Everything in a motor's optical encoder is built on this part. Datum: its seat on the motor, on the axis; z away from the motor, in mm.

- Motor: bore 60, 6 deep; M4 threads on a 91 circle at 40° and every 90°; dowel 4 at (0, −38), 3.5 out. A 32 mm coupling turns up to z 1.
- Spindle bearings, 10 × 22 × 6: from z 2 to 8 and z 11 to 17. A 16 N wave washer, 1 high, preloads them. A push from the motor must not move the disc.
- Code disc: 42 across, z 20 to 21.
- Board: underside at z 23, on 0.5 shims; M3 screws on a 54 circle at 0°, 130° and 230°.
- Light-source holder: 9 across, z 9 to 17, at x −17.6; its wires leave outward.
- Cover: seats at z 6; bore 74, 6 deep; M4 screws on a 90 circle at 57° and every 90°.

Sealed to IP67, removable in service. 10,000 a year.

Pilot, bearings, light source and board must keep their places to each other, so one piece carries them all: an A380 die casting, with pilot and bearing seats cut in one chucking.

The near bearing's outer ring rests on a shoulder at z 8. A push from the motor goes through it straight into the casting. The washer sits on a second shoulder at z 10 and loads the far ring, which slides. So the spring is not in the path of the push.

Spigots on both sides carry O-rings in grooves 1.24 mm deep, with 0.03 mm of play, so that they come apart in service. The cover's screw holes are tapped right through the 6 mm plate: with the cover off, the same screws jack the base off the motor.

Three posts rise to z 22.5 and clear the disc by over 2 mm. The holder's seat is 9.1 mm across, with an opening 5.5 mm wide on its outer side for the wires.

The part in FreeCAD (millimetres):

```python
"""Encoder base."""

import math
import FreeCAD as App
import Part
from FreeCAD import Vector

STOCK = 0.5  # on cast faces that are machined
DRAFT = 1  # outside of castings
CORE_DRAFT = 2.5
CAST_R, ROOT_R = 1.5, 0.8
LEAD = 0.5  # lead-in chamfers
PITCH = {2.5: 0.45, 3: 0.5, 4: 0.7, 5: 0.8, 8: 1.25}
TAP_DRILL = {2.5: 2.05, 3: 2.5, 4: 3.3, 5: 4.2, 8: 6.8}
CLEARANCE = {2.5: 2.9, 3: 3.4, 4: 4.5, 5: 5.5, 8: 9}
SPIGOT_L = 5.5
GROOVE_W = 2.15
GROOVE_AT = 1.5
ENCODER_JOINT = (0.03, 1.25)  # play and groove depth: these come apart for service
DOWEL_OUT = 3.5
DOWEL_HOLE = 4.2
FLANGE_T = 16.5
FRAME_L = 56
REAR_Z = FLANGE_T + FRAME_L
REAR_L = 32
STUB_Z = 93.5
HUB_T = 4
HUB_NOSE_H = 1
HUB_L = HUB_T + HUB_NOSE_H
SLIDER_T = 2
SLIDER_FLOAT = 0.5
SLIDER_Z = STUB_Z + HUB_L + SLIDER_FLOAT
SPINDLE_Z = SLIDER_Z + SLIDER_T + SLIDER_FLOAT
BASE_Z, BASE_W, BASE_FLAT, BASE_T = REAR_Z + REAR_L, 85, 55, 6
BASE_CIRCLE, BASE_ANGLE = 91, 40
COVER_CIRCLE, COVER_ANGLE = 90, 57
BASE_PILOT_D, COVER_BORE, SPIGOT_WALL = 60, 74, 4
BASE_DOWEL_AT = (0, -38)
SPINDLE_BEARING, SPINDLE_BEARING_GAP = (10, 22, 6), 2  # 6900
SPINDLE_WASHER_FITTED = 1
BASE_HUB_D, BASE_SHOULDER_D = 29, 19.5
BASE_HUB_FROM = SPINDLE_Z + HUB_L - BASE_Z
NEAR_SHOULDER = BASE_HUB_FROM + SPINDLE_BEARING[2]
FAR_SHOULDER = NEAR_SHOULDER + SPINDLE_BEARING_GAP
BASE_HUB_TO = FAR_SHOULDER + SPINDLE_WASHER_FITTED + SPINDLE_BEARING[2]
TABLE_T = 2
DISC_T = 1
DISC_Z = BASE_Z + BASE_HUB_TO + HUB_NOSE_H + TABLE_T
MASK_GAP, MASK_T, DETECTOR = 0.4, 0.5, (5, 7, 1.1)
BOARD_Z = DISC_Z + DISC_T + MASK_GAP + MASK_T + DETECTOR[2]
BOARD_SHIM = (3, 6, 0.5)  # DIN 988; each encoder is measured, and takes the shims from 0.1 to 1 that set its mask gap within 0.05
TRACK_X = -17.6
HOLDER_H = 8
HOLDER_SEAT_D, HOLDER_BOSS_D, HOLDER_Z, EMITTER_SLOT = 9.1, 12.5, BASE_HUB_TO - HOLDER_H, 5.5
POST_CIRCLE, POST_ANGLES, POST_D = 54, (0, 130, 230), 7


def polar(diameter, angle):
    return diameter / 2 * math.cos(math.radians(angle)), diameter / 2 * math.sin(math.radians(angle))


def four(diameter, angle):
    return [polar(diameter, angle + 90 * k) for k in range(4)]


def rounded(corners):
    """A closed wire through corners, each a point and its radius."""
    count = len(corners)
    bends = []
    for k, (corner, radius) in enumerate(corners):
        if not radius:
            bends.append((corner, None, corner))
            continue
        before = (corners[k - 1][0] - corner).normalize()
        after = (corners[(k + 1) % count][0] - corner).normalize()
        half = before.getAngle(after) / 2
        reach = radius / math.tan(half)
        middle = corner + (before + after).normalize() * (radius / math.sin(half) - radius)
        bends.append((corner + before * reach, middle, corner + after * reach))
    edges = []
    for k, (start, middle, end) in enumerate(bends):
        if middle is not None:
            edges.append(Part.Arc(start, middle, end).toShape())
        edges.append(Part.makeLine(end, bends[(k + 1) % count][0]))
    return Part.Wire(edges)


def section(points):
    """A half section to revolve about Z, from (diameter, z) or (diameter, z, corner radius)."""
    return Part.Face(rounded([(Vector(p[0] / 2, 0, p[1]), p[2] if len(p) == 3 else 0) for p in points]))


def filled(contour):
    """The half section between a contour and the axis."""
    return section([(0, contour[0][1]), *contour, (0, contour[-1][1])])


def revolve(half):
    return half.revolve(Vector(0, 0, 0), Vector(0, 0, 1), 360)


def spigot(register, root, way, joint):
    """The contour of a spigot for that register, from its root to its tip, with its O-ring groove."""
    play, depth = joint
    d, floor = register - play, register - 2 * depth
    steps = [(d, 0), (d, GROOVE_AT), (floor, GROOVE_AT), (floor, GROOVE_AT + GROOVE_W), (d, GROOVE_AT + GROOVE_W), (d, SPIGOT_L - LEAD), (d - 2 * LEAD, SPIGOT_L)]
    return [(d, root + way * z) for d, z in steps]


def rooted(diameter, root, tip, side=1):
    """The cast contour of a spigot that will be turned to that diameter: stock, draft, and a radius at its root. side -1: its inside."""
    foot, under = diameter + side * 7 * STOCK, root - math.copysign(STOCK, tip - root)
    return [(foot, under), (foot, root), (diameter + side * 3 * STOCK, root, ROOT_R), (diameter + side * 2 * STOCK, tip)]


def drill_depth(size, thread):
    return thread + 2 * PITCH[size]


def drilled(diameter, depth, mouth=()):
    """A blind hole down from z = 0, with the point of a carbide drill."""
    contour = [*(mouth or [(diameter, 0)]), (diameter, -depth)]
    return revolve(section([(0, 0), *contour, (0, -depth - diameter / 2 * math.tan(math.radians(20)))]))


def tapped(size, thread):
    return drilled(TAP_DRILL[size], drill_depth(size, thread), [(size, 0), (size, -thread), (TAP_DRILL[size], -thread)])


BASE_SCREWS = four(BASE_CIRCLE, BASE_ANGLE)


def octagon(width, flat, z, inset=0):
    """The outline of the flange at that height, drawn in by its draft."""
    a = width / 2 - inset
    b = flat / 2 - inset * math.tan(math.radians(22.5))
    points = [(a, -b), (a, b), (b, a), (-b, a), (-a, b), (-a, -b), (-b, -a), (b, -a)]
    return rounded([(Vector(x, y, z), CAST_R - inset) for x, y in points])


def hub_outline(z, inset=0):
    """The outline of the hub with the boss of the emitter's holder, drawn in by its draft."""
    hub_r, boss_r = BASE_HUB_D / 2 + STOCK, HOLDER_BOSS_D / 2
    # centre of the radius between hub and boss
    reach, y = hub_r + CAST_R, boss_r + CAST_R
    x = -math.sqrt(reach ** 2 - y ** 2)
    hub_r, boss_r, corner_r = hub_r - inset, boss_r - inset, CAST_R + inset
    on_hub = (x * hub_r / reach, y * hub_r / reach)
    way = Vector(-x / reach, -y / reach - 1, 0).normalize()
    middle = (x + way.x * corner_r, y + way.y * corner_r)

    def upper(p):
        return Vector(p[0], p[1], z)

    def lower(p):
        return Vector(p[0], -p[1], z)

    on_boss, boss_end = (x, boss_r), (TRACK_X, boss_r)
    return Part.Wire([
        Part.Arc(lower(on_hub), Vector(hub_r, 0, z), upper(on_hub)).toShape(),
        Part.Arc(upper(on_hub), upper(middle), upper(on_boss)).toShape(),
        Part.makeLine(upper(on_boss), upper(boss_end)),
        Part.Arc(upper(boss_end), Vector(TRACK_X - boss_r, 0, z), lower(boss_end)).toShape(),
        Part.makeLine(lower(boss_end), lower(on_boss)),
        Part.Arc(lower(on_boss), lower(middle), lower(on_hub)).toShape(),
    ])


POSTS = [polar(POST_CIRCLE, angle) for angle in POST_ANGLES]
POST_TOP, POST_THREAD = BOARD_Z - BOARD_SHIM[2] - BASE_Z, 7.5
COVER_SCREWS = four(COVER_CIRCLE, COVER_ANGLE)  # tapped through the base, so that these screws also jack it off the motor
SEAT_D = SPINDLE_BEARING[1]
BASE_BORE = [(SEAT_D + 0.6, BASE_HUB_FROM), (SEAT_D, BASE_HUB_FROM + 0.3), (SEAT_D, NEAR_SHOULDER), (BASE_SHOULDER_D, NEAR_SHOULDER),
             (BASE_SHOULDER_D, FAR_SHOULDER), (SEAT_D, FAR_SHOULDER), (SEAT_D, BASE_HUB_TO - 0.3), (SEAT_D + 0.6, BASE_HUB_TO)]


def base_casting():
    height = BASE_T + 2 * STOCK
    inset = height * math.tan(math.radians(2 * DRAFT))
    casting = Part.makeLoft([octagon(BASE_W, BASE_FLAT, -STOCK), octagon(BASE_W, BASE_FLAT, height - STOCK, inset)], True, True)
    # the pilot toward the motor, hollow round the coupling
    tip, room = -SPIGOT_L - STOCK, BASE_PILOT_D - 2 * SPIGOT_WALL
    casting = casting.fuse(revolve(filled(rooted(BASE_PILOT_D, -STOCK, tip))))
    casting = casting.cut(revolve(filled([(room, tip), (room - 1, BASE_HUB_FROM, CAST_R)])))
    # the cover's spigot
    root, room = BASE_T + STOCK, COVER_BORE - 2 * SPIGOT_WALL
    ring = revolve(section([*rooted(COVER_BORE, root, root + SPIGOT_L), *rooted(room + 4 * STOCK, root, root + SPIGOT_L, -1)[::-1]]))
    inset = (BASE_HUB_TO - root) * math.tan(math.radians(CORE_DRAFT))
    hub = Part.makeLoft([hub_outline(root), hub_outline(BASE_HUB_TO, inset)], True, True)
    post_h, post_r = POST_TOP + STOCK - root, POST_D / 2 + STOCK
    posts = [Part.makeCone(post_r, post_r - post_h * math.tan(math.radians(2)), post_h, Vector(x, y, root)) for x, y in POSTS]
    casting = casting.fuse([ring, hub, *posts]).removeSplitter()
    # the floor has the feet of the hub and the posts as its inner wires
    floor = max(casting.Faces, key=lambda face: len(face.Wires))
    feet = [edge for wire in floor.Wires if not wire.isSame(floor.OuterWire) for edge in wire.Edges]
    return casting.makeFillet(ROOT_R, feet)


base = base_casting()
rim, inside = 1.5 * BASE_W, COVER_BORE - 2 * SPIGOT_WALL - 1
base = base.cut(revolve(section([(rim, 0), *spigot(BASE_PILOT_D, 0, -1, ENCODER_JOINT), (0, -SPIGOT_L), (0, -2 * SPIGOT_L), (rim, -2 * SPIGOT_L)])))
base = base.cut(revolve(section([(rim, BASE_T), *spigot(COVER_BORE, BASE_T, 1, ENCODER_JOINT), (inside, BASE_T + SPIGOT_L), (inside, POST_TOP), (0, POST_TOP), (0, POST_TOP + 2), (rim, POST_TOP + 2)])))
base = base.cut(revolve(filled(BASE_BORE)))
holes = [Part.makeCylinder(CLEARANCE[4] / 2, BASE_T + 2, Vector(x, y, -1)) for x, y in BASE_SCREWS]
holes += [Part.makeCylinder(4 / 2, BASE_T + 2, Vector(x, y, -1)) for x, y in COVER_SCREWS]
holes += [tapped(3, POST_THREAD).translated(Vector(x, y, POST_TOP)) for x, y in POSTS]
dowel_hole = drilled(DOWEL_HOLE, DOWEL_OUT + LEAD).rotated(Vector(0, 0, 0), Vector(1, 0, 0), 180)
holes.append(dowel_hole.translated(Vector(*BASE_DOWEL_AT, 0)))
base = base.cut(holes)
# the seat of the emitter's holder, open outward for the legs
seat = Part.makeCylinder(HOLDER_SEAT_D / 2, HOLDER_H, Vector(TRACK_X, 0, HOLDER_Z))
slot_l = HOLDER_BOSS_D / 2 + 1
slot = Part.makeBox(slot_l, EMITTER_SLOT, HOLDER_H, Vector(TRACK_X - slot_l, -EMITTER_SLOT / 2, HOLDER_Z))
base = base.cut(seat.fuse(slot).removeSplitter())

result = base.removeSplitter()
Part.show(result)
```
